A quadcopter's battery is strapped on this narrow plate, which closes the body from above. Datum: middle of the aircraft, y toward the tail; mm.

1. It rests on eight posts, M3 from above: (±16.2, -82.5), (±9.5, -28), (±9.5, 43), (±10, 106).
2. Two rubber pads, 25 wide and 32 long, lie on it at y = -8.8 and 63. Together they press with 168 N; with the battery centred at y = 0 the front one takes 147 N.
3. Straps 20 wide pass round it at y = -44 and 30.
4. Camera cheeks, 2.5 thick, push tabs 5.5 long up into it at (±10.75, -80.5), and must stand without play or further fixings. Their shoulders stand 0.05 above the posts, so that the plate clamps them.
5. The antenna holder's neck, 13.8 wide, rises through it from y = 102.3 backward, and widens to 17.6 from y = 113.8. The plate must come down over it and shut the holder in.
6. Yearly need: 10,000.

Routed from 2.5 mm phenolic laminate, the plate stays light and does not conduct. It is 26.6 mm wide at the front pad, just over the pad's 25 mm, and wider in the nose, where the posts stand further apart.

The front pad lies between posts 71 mm apart. Taken as a plain span, 147 N there gives 1.6 N m, and over 27.7 mm3 that is 58 MPa. This is above the 50 MPa I allow for a lasting load. But the plate runs on over the posts and is screwed down at both ends. As one even beam over spans of 54.5, 71 and 63 mm, with 21 N on the rear pad, its moments B over the posts at y = -28 and C over those at y = 43 follow from 251 B + 71 C = 225,000 and 71 B + 268 C = 202,000: 740 and 560 N mm. Under the pad they take 0.67 N m off the 1.6, which leaves 0.93 N m, or 34 MPa. Over the front posts, between the screw holes, it is 28 MPa. Both pass, and the front pad is still the place to test.

The tail has an open notch, 14.4 mm wide, that clears the neck by 0.3 mm a side; the horns beside it cover the holder. Tab slots are 5.45 x 2.55 mm with relieved corners: tight along the tab, with 0.05 mm across it that the clamped shoulders take up. The reliefs lie in the slots' long sides, centred on them 0.8 mm from each end, so the ends bear over the tab's full 2.5 mm. Reliefs cut diagonally into the corners would leave only 0.29 mm of each tight end straight, a ridge that crushes as the tab goes in. Over the full width, squeezing 5.5 mm of tab by 0.05 mm takes at most 64 MPa at a modulus of 7 GPa, about half of what such laminate bears on edge, so the tab is gripped and not crushed. A 34 x 8.4 mm slot lightens the nose. There is also a 6.6 mm hole at y = 94.5.

The model, in CadQuery:

```python
"""Top plate."""

import cadquery as cq

TOP_T = 2.5
CHEEK_T = 2.5
M3_HOLE = 3.2
LEAD_IN = 0.3
NOSE_POST, ROOT_SCREW, MID_POST, TAIL_POST = (16.2, -82.5), (9.5, 28), (9.5, 43), (10, 106)
TAB_Y, TAB_L, TAB_RELIEF = -80.5, 5.5, 0.8
TAB_PRESS, TAB_PLAY = 0.05, 0.05  # a tab is tight along its slot, and slips in across it
NOTCH_W, NOTCH_Y, HORN_Y = 14.4, 102, 113.5
CAMERA_W = 19
CHEEK_X = (CAMERA_W + CHEEK_T) / 2
SMA_HOLE = 6.6


def outline(corners):
    """A face through corners (x, y, radius)."""
    wire = cq.Wire.makePolygon([cq.Vector(x, y, 0) for x, y, _ in corners], close=True)
    sketch = cq.Sketch().face(wire)
    for x, y, r in corners:
        sketch = sketch.reset().vertices(cq.selectors.NearestToPointSelector((x, y, 0))).fillet(r)
    return sketch.reset()


def both_sides(half):
    return half + [(-x, y, r) for x, y, r in reversed(half)]


def pair(point):
    return [(-point[0], point[1]), point]


FRONT_POST = (ROOT_SCREW[0], -ROOT_SCREW[1])


def tab_slot():
    """For a cheek's tab. The cutter's reliefs lie in the long sides, so that a tab bears on the full width of both ends."""
    x, y, r = (CHEEK_T + TAB_PLAY) / 2, (TAB_L - TAB_PRESS) / 2, TAB_RELIEF
    return (
        cq.Workplane("XY")
        .moveTo(-x, -y)
        .lineTo(x, -y)
        .threePointArc((x + r, -y + r), (x, -y + 2 * r))
        .lineTo(x, y - 2 * r)
        .threePointArc((x + r, y - r), (x, y))
        .lineTo(-x, y)
        .threePointArc((-x - r, y - r), (-x, y - 2 * r))
        .lineTo(-x, -y + 2 * r)
        .threePointArc((-x - r, -y + r), (-x, -y))
        .close()
        .extrude(TOP_T)
    )


nose = [(5.5, -83.5, 8), (10, -91, 2), (17.5, -88.5, 5), (21, -81, 4), (16, -74, 3)]
waist = [(16, -28, 4), (13.3, -22, 4), (13.3, 13, 6), (16, 20, 6), (16, 62, 4), (12.8, 67, 5)]
tail = [(12.6, 88, 5), (15.5, 94.5, 4), (12.5, 110.5, 3), (NOTCH_W / 2, HORN_Y, 1.5), (NOTCH_W / 2, NOTCH_Y, 1.6)]
plate = cq.Workplane("XY").placeSketch(outline(both_sides(nose + waist + tail))).extrude(TOP_T)
for x, y in pair((CHEEK_X, TAB_Y)):
    plate = plate.cut(tab_slot().translate((x, y, 0)))
plate = (
    plate.faces(">Z")
    .workplane(origin=(0, 0, TOP_T))
    .pushPoints([(0, -57)])
    .slot2D(34, 8.4, 90)
    .cutThruAll()
    .pushPoints([(0, 94.5)])
    .hole(SMA_HOLE)
    .pushPoints(pair(NOSE_POST) + pair(FRONT_POST) + pair(MID_POST) + pair(TAIL_POST))
    .cskHole(M3_HOLE, M3_HOLE + 2 * LEAD_IN, 90)
)

result = plate
```
